One shelf in a recessed bathroom cabinet has to hold four toothbrushes upright, with handles up to 16 mm thick, as well as small items.

The box is 345 mm wide inside. Datum: the front face of its flange.
- From 20 to 70 mm behind the datum, each side wall has two level steel lips, one above the other. They reach 5.5 mm inward and leave 3.8 mm between them after painting.
- The back wall is 83.4 mm behind the datum, and the shut door is 5.6 mm in front.
- The next shelves are 135 mm above and below.

The user slides the shelf in from the front, by feel, and lifts nothing to remove it. It carries 2 kg, at worst all in the middle, and should sag no more than 3 mm. Bottles must not slide off. It should look light and stand steam and cleaning. 20,000 a year.

Clear acrylic looks light, and its constant section can be extruded, then sawn, notched and slotted.

The shelf is 344 x 76 mm with a 3 mm web. Ribs along front and rear, 5 mm thick and 16 mm high, stiffen it and keep bottles on. Through the brush slots the section is still about 4,100 mm4. With 20 N in the middle of the 334 mm span and E = 3,000 MPa, it sags about 1.3 mm at first. Creep adds to that over the years: under a lasting load acrylic keeps only about half its stiffness, so the sag grows to about 2.5 mm, within the 3 mm limit. Ribs 13 mm high would leave about 2,000 mm4 and a lasting sag of about 5.2 mm, 2.2 mm over the limit.

Each corner is notched 6.5 x 13 mm. That leaves a tongue 50 mm wide that slides between the lips, with the ribs clear of them. The tongue's front and rear edges are chamfered 1.2 mm on both faces, so it finds the gap from about 1.6 mm too high or low.

Four slots, 26 x 18 mm at 40 mm pitch, lie 20 mm in front of the middle and leave 14 mm of web between them.

CAD program (OpenSCAD, mm):

```openscad
/*
Toothbrush shelf.

The origin is the middle of the web, 45.4 mm behind the flange's front face when the shelf touches the back wall.
The front is toward -Y, and Z is up.
*/

$fn = 96;

OPEN_W = 345;
SHELF_L = OPEN_W - 1;
SHELF_W = 76;
SHELF_T = 3;
// heights from the middle of the web
RIB_UP = 5;
RIB_DOWN = 11;
RIB_R = 1;
RIB_T = 5;
// the ribs are cut back to pass the slot lips
NOTCH_L = 6.5;
NOTCH_W = 13;
NOTCH_R = 3.5;
LEAD_IN = 1.2; // chamfers that lead the tongues between the lips
// toothbrush slots
BRUSH_COUNT = 4;
BRUSH_PITCH = 40;
BRUSH_L = 26;
BRUSH_W = 18;
BRUSH_Y = -20;

eps = 0.01;

module chamfers() {
    for (x = [-1, 1], y = [-1, 1], side = [0, 1])
        translate([x * SHELF_L / 2, y * (SHELF_W / 2 - NOTCH_W + NOTCH_R), 0])
            mirror([0, 0, side])
                hull()
                    for (end = [-1, 1])
                        translate([end * (NOTCH_L - NOTCH_R), 0, SHELF_T / 2 - LEAD_IN - eps])
                            cylinder(
                                h = LEAD_IN + 2 * eps,
                                r1 = NOTCH_R - eps,
                                r2 = NOTCH_R + LEAD_IN + eps
                            );
}

module ribs() {
    for (side = [-1, 1])
        translate([side * (SHELF_W - RIB_T) / 2, (RIB_UP - RIB_DOWN) / 2])
            square([RIB_T, RIB_UP + RIB_DOWN], center = true);
}

module notches() {
    for (x = [-1, 1], y = [-1, 1])
        translate([x * SHELF_L / 2, y * SHELF_W / 2, 0])
            linear_extrude(2 * RIB_DOWN + 2 * eps, center = true)
                hull()
                    for (i = [-1, 1], j = [-1, 1])
                        translate([i * (NOTCH_L - NOTCH_R), j * (NOTCH_W - NOTCH_R)])
                            circle(r = NOTCH_R);
}

// the web and ribs in section, with inner and outer corners rounded
module profile() {
    offset(r = -RIB_R)
        offset(r = 2 * RIB_R)
            offset(delta = -RIB_R)
                union() {
                    square([SHELF_W, SHELF_T], center = true);
                    ribs();
                }
}

module make_shelf() {
    difference() {
        rotate([90, 0, 90])
            linear_extrude(SHELF_L, center = true)
                profile();
        notches();
        chamfers();
    }
}

module brush_slots() {
    for (i = [0 : BRUSH_COUNT - 1])
        translate([(i - (BRUSH_COUNT - 1) / 2) * BRUSH_PITCH, BRUSH_Y, 0])
            linear_extrude(2 * SHELF_T, center = true)
                hull()
                    for (end = [-1, 1])
                        translate([end * (BRUSH_L - BRUSH_W) / 2, 0])
                            circle(d = BRUSH_W);
}

difference() {
    make_shelf();
    brush_slots();
}
```
